A robot's suction frame has long rails of 30 mm slotted aluminium profile, with slots for M6 nuts along their undersides. Each of its eight cups hangs on a threaded M10 stem, held by a nut above and one below, and the stem's axis lies 32 mm inward from the middle of its rail. Design the piece that joins stem to rail. A cup can pull down with 137 N, and users shift the cups along the rails to suit their panels. Nothing should stick out past the rail's outer edge. With 400 robots a year, that comes to 3,200 pieces.

A flat tab under the rail is enough: 30 by 62 mm, 5 mm thick, with a 10.5 mm hole for the stem and a 6.6 mm hole for one M6 screw, 32 mm apart. The single screw lets a user loosen the tab, slide it along the slot and tighten it again. The tab is as wide as the rail and ends flush with its outer edge.

A cup's pull levers the tab about that edge, 15 mm beyond the screw. The screw holds 137 × 47 / 15 = 430 N, which is little for M6. The tab bends most at the screw hole: 137 N × 32 mm / (23.4 × 5² / 6 mm³) = 45 MPa, far below the yield of 5052-H32.

With no bends and no threads it comes complete off the laser, and tumbling takes the edges off, which suits a piece made in thousands.

CAD program (CadQuery, mm):

```python
"""Cup bracket. The stem's hole is the origin; the rail lies on top, its middle 32 mm toward +Y."""

import cadquery as cq

CLEAR = {3: 3.4, 4: 4.5, 5: 5.5, 6: 6.6, 8: 9, 10: 11, 12: 13.5, 16: 18}

RAIL = 30
RAIL_Y = 125
CUP_Y = 93
TAB, TAB_T = (30, 62), 5  # width and length, thickness

inner_hole = 10.5

tab = (
    cq.Workplane("XY")
    .center(0, RAIL_Y + RAIL / 2 - CUP_Y - TAB[1] / 2)
    .rect(*TAB)
    .extrude(TAB_T)
    .edges("|Z")
    .fillet(3)
)
holes = (
    cq.Workplane("XY")
    .circle(inner_hole / 2)
    .moveTo(0, RAIL_Y - CUP_Y)
    .circle(CLEAR[6] / 2)
    .extrude(TAB_T)
)

result = tab.cut(holes)
```
